This is the right wall of a portable station that houses a mains supply, 200,000 a year. From the floor under the station's middle (x outward, y back, z up), it stands on a plinth 215 deep at z 33, and the covers between the walls reach x 147.9 and z 326. A handle turns against it at x 159 on a 20.1 mm pivot at y 0, z 284. The pivot's 30° key, 15 in radius, points 33.5° above +y; its shank ends at x 150.5, its 3.5 screw at x 140. The door's 6 mm pin sits at y −102.5, z 39, and its tail must stop against a 9 mm round at y −79.7, z 107.9, reaching in to x 143.3. More 3.5 screws, all at x 136, join the pocket (y 7, z 100 and 254), the frame (y 62, z 170 and 240) and the base (z 34, y 24 and 66). Lifting loads the pivot with 36 N, a caught fall the base screws with 35 N.

Mains inside means a flame-rated grade, and so many interfaces in one wall mean moulding. PC-ABS V0 at 3.4 mm gives a stiff face. Its rim turns in to x 148.3, which leaves 0.4 mm to the edges of the covers, and three ribs 1.6 mm thick run along the inside.

The handle's socket is 20.3 mm wide with a slot for the key, and reaches from x 158.6 to 150.5. The key stops the pivot from turning, so the screw behind it only holds it in. A collar round the socket brings the face out to within 0.4 mm of the handle.

Lugs carry the x 136 screws inward from the wall. Those for frame and base are 9 mm wide blocks, cored by 4.8 mm slots 11 deep, so that no thick lump sinks the visible face. Those for the pocket are flat plates with through holes. The door's stop is a hollow pin, and the hinge hole is 6.3 mm wide.

The model, in CadQuery:

```python
"""Right side panel."""

import math
import cadquery as cq

DRAFT = 1
FINE = 0.6
STATION_W, STATION_D, STATION_H, THICK = 312, 215, 327, 3.4
PLINTH_Z = 33
INNER_X = 148.3
SKIN_Z = 326
SKIN_R = 18
SKIN_IN = SKIN_Z - THICK
BIG_BOSS, BIG_PILOT, BIG_CLEAR = 7.6, 2.8, 3.8  # for 3.5 thread-forming screws
LUG_X, LUG_END, LUG_SIZE, LUG_CORE, BASE_SEAT, POCKET_SEAT = 136, 131.5, (13, 9), (141.4, 4.8, 11), 34, 7  # the side panels' lugs; their core: from x, wide, deep
BASE_SCREWS, POCKET_SCREWS, FRAME_SCREWS = (24, 66), (100, 254), (170, 240)  # y of those from below, and z of those from the back
HINGE = (-102.5, 39)
HINGE_D = 6
DOOR_OPEN = 65
EDGE_X = (143.3, 147.6)
TAIL_ROOT = (12.4, 17)
TAIL_TIP = (76, 3)
STOP_D = 9
PIVOT_Z = 284
PIVOT_D = 20
HANDLE_X = 159
HANDLE_FOLD = 23
HANDLE_SWING = 90 + HANDLE_FOLD
KEY_ANGLE = 30
KEY_R = 15
INNER_Y = 62


def polar(r, angle, about=(0, 0)):
    return about[0] + r * math.cos(math.radians(angle)), about[1] + r * math.sin(math.radians(angle))


def bearing_of(a, b):
    return math.degrees(math.atan2(b[1] - a[1], b[0] - a[0]))


ORIGIN = [(0, 0)]
ALONG_X = cq.Location(cq.Plane.named("YZ"))  # a sketch in y and z; its heights are x
ALONG_Y = cq.Location(cq.Plane.named("XZ"))  # a sketch in x and z; its heights are -y
ALONG_Z = cq.Location(cq.Plane.named("XY"))


def oblong(w, h, r=0, at=ORIGIN):
    sketch = cq.Sketch().push(at).rect(w, h).reset()
    return sketch.vertices().fillet(r).reset() if r else sketch


def span(x0, x1, y0, y1, r=0):
    return oblong(abs(x1 - x0), abs(y1 - y0), r, [((x0 + x1) / 2, (y0 + y1) / 2)])


def rise(sketch, z0, z1, draft=DRAFT, on=ALONG_X):
    """The sketch at z0, extruded to z1 and narrowing by the draft."""
    solids = cq.Workplane("XY").placeSketch(sketch).extrude(abs(z1 - z0), taper=draft).solids().vals()
    if z1 < z0:
        solids = [solid.mirror("XY") for solid in solids]
    place = on * cq.Location((0, 0, z0))
    return cq.Workplane("XY").newObject([solid.moved(place) for solid in solids])


def turned(profile, at=ORIGIN, on=ALONG_X):
    """A profile of (radius, z), revolved about z at each place."""
    solid = cq.Workplane("XZ").polyline(profile).close().revolve(360, (0, 0), (0, 1)).val()
    return cq.Workplane("XY").newObject([solid.moved(on * cq.Location((x, y, 0))) for x, y in at])


def pegs(d, z0, z1, at=ORIGIN, draft=FINE, on=ALONG_X):
    """Round bosses, d across at their root z0."""
    return turned([(0, z0), (d / 2, z0), (d / 2 - abs(z1 - z0) * math.tan(math.radians(draft)), z1), (0, z1)], at, on)


def holes(d, z0, z1, at=ORIGIN, draft=0, lead=0, on=ALONG_X):
    """Holes with their mouth at z0, and a lead-in chamfer there."""
    mouth = [(d / 2 + lead, z0), (d / 2, z0 + math.copysign(lead, z1 - z0))] if lead else [(d / 2, z0)]
    return turned([(0, z0), *mouth, (d / 2 - abs(z1 - z0) * math.tan(math.radians(draft)), z1), (0, z1)], at, on)


def pilots(z0, z1, at, d=BIG_PILOT, on=ALONG_X):
    """Cored holes for thread-forming screws."""
    return holes(d, z0, z1, at, FINE, 0.3, on)


def side_outline(inset=0):
    return (
        span(inset - STATION_D / 2, STATION_D / 2 - inset, PLINTH_Z + inset, STATION_H - inset)
        .vertices(">Y").fillet(SKIN_R + 1 - inset).reset()
        .vertices("<Y").fillet(0.6).reset()
    )


def keyed(play):
    """Section of a handle pivot, with its key along the middle of the handle's swing."""
    middle = HANDLE_SWING / 2 - HANDLE_FOLD
    half = KEY_ANGLE / 2 + 2 * play
    r, key_r, centre = (PIVOT_D + play) / 2, KEY_R + play / 2, (0, PIVOT_Z)
    return (
        cq.Sketch()
        .arc(polar(r, middle + half, centre), polar(r, middle + 180, centre), polar(r, middle - half, centre))
        .segment(polar(r, middle - half, centre), polar(key_r, middle - half, centre))
        .arc(polar(key_r, middle - half, centre), polar(key_r, middle, centre), polar(key_r, middle + half, centre))
        .segment(polar(key_r, middle + half, centre), polar(r, middle + half, centre))
        .assemble()
    )


def door_stop():
    """Where the side panel's pin meets the back of the door's tail, 5 mm from its tip, when the door is open."""
    along = bearing_of(TAIL_TIP, TAIL_ROOT)
    shut = polar(STOP_D / 2, along - 90, polar(5, along, TAIL_TIP))
    return polar(math.hypot(*shut), bearing_of((0, 0), shut) + DOOR_OPEN, HINGE)


def lug_cores(places):
    x, across, _ = LUG_CORE
    x1 = STATION_W / 2 - THICK - 0.2
    return oblong(x1 - x, across, 0.8, [((x + x1) / 2, at) for at in places])


face, inside, pivot = STATION_W / 2, STATION_W / 2 - THICK, [(0, PIVOT_Z)]
panel = (
    rise(side_outline(), INNER_X, face)
    .faces(">X").edges().fillet(0.4)
    .cut(rise(side_outline(THICK), INNER_X, inside))
)
# Collar and keyed socket of the handle
panel = (
    panel
    .union(pegs(44, face, HANDLE_X - 0.4, pivot, 5))
    .cut(holes(38, inside, HANDLE_X - 3.4, pivot, 5))
    .union(rise(keyed(5.2), HANDLE_X - 3.4, INNER_X, FINE))
    .union(pegs(BIG_BOSS + 0.6, INNER_X, 139.5, pivot))
    .cut(rise(keyed(0.3), HANDLE_X - 0.4, 150.5, FINE))
    .cut(pilots(150.5, 139.5, pivot))
)
# Socket and stop of the door, ledge under the top panel and ribs
panel = (
    panel
    .union(rise(span(HINGE[0] - 3.8, HINGE[0] + 7, HINGE[1] - 4.5, HINGE[1] + 7, 1), inside, INNER_X))
    .union(pegs(STOP_D + 0.1, inside, EDGE_X[0], [door_stop()]))
    .cut(holes(STOP_D - 4.6, EDGE_X[0], inside, [door_stop()], FINE))
    .cut(holes(HINGE_D + 0.3, INNER_X, inside, [HINGE], lead=0.3))
    .union(rise(span(8, 70, SKIN_IN - 2.2, SKIN_IN + 0.05), inside, 144, FINE))
    .union(rise(oblong(200, 1.6, 0, [(0, z) for z in (75, 135, 205)]), inside, INNER_X))
    .union(rise(span(-85, -20, PLINTH_Z - 5, PLINTH_Z + 1), INNER_X, INNER_X + THICK, 0))
)
# Lugs for screws from the open back and from below: flat ones for the pocket, cored ones for the inner frame and the base
more, (long, wide), deep = 2 * (inside - LUG_X) * math.tan(math.radians(FINE)), LUG_SIZE, LUG_CORE[2]
panel = (
    panel
    .union(rise(oblong(THICK + more, 18, 0, [(POCKET_SEAT + THICK / 2, z) for z in POCKET_SCREWS]), inside, LUG_END, FINE))
    .cut(holes(BIG_CLEAR, 1 - POCKET_SEAT, -1 - POCKET_SEAT - THICK, [(LUG_X, z) for z in POCKET_SCREWS], on=ALONG_Y))
    .union(rise(oblong(long + more, wide, 0, [(INNER_Y - long / 2, z) for z in FRAME_SCREWS]), inside, LUG_END, FINE))
    .cut(rise(lug_cores(FRAME_SCREWS), -INNER_Y - 0.5, deep - INNER_Y, FINE, ALONG_Y))
    .cut(rise(oblong(10, LUG_CORE[1] + 0.6, 0, [(STATION_D / 2, z) for z in FRAME_SCREWS]), INNER_X, inside))  # the cores leave here; tabs of the rear cover fill the notches
    .cut(pilots(-INNER_Y - 0.05, deep - INNER_Y, [(LUG_X, z) for z in FRAME_SCREWS], on=ALONG_Y))
    .union(rise(oblong(wide, long + more, 0, [(y, BASE_SEAT + long / 2) for y in BASE_SCREWS]), inside, LUG_END, FINE))
    .cut(rise(lug_cores(BASE_SCREWS), PLINTH_Z - 0.5, BASE_SEAT + deep, FINE, ALONG_Z))
    .cut(pilots(BASE_SEAT - 0.05, BASE_SEAT + deep, [(LUG_X, y) for y in BASE_SCREWS], on=ALONG_Z))
)

result = panel
```
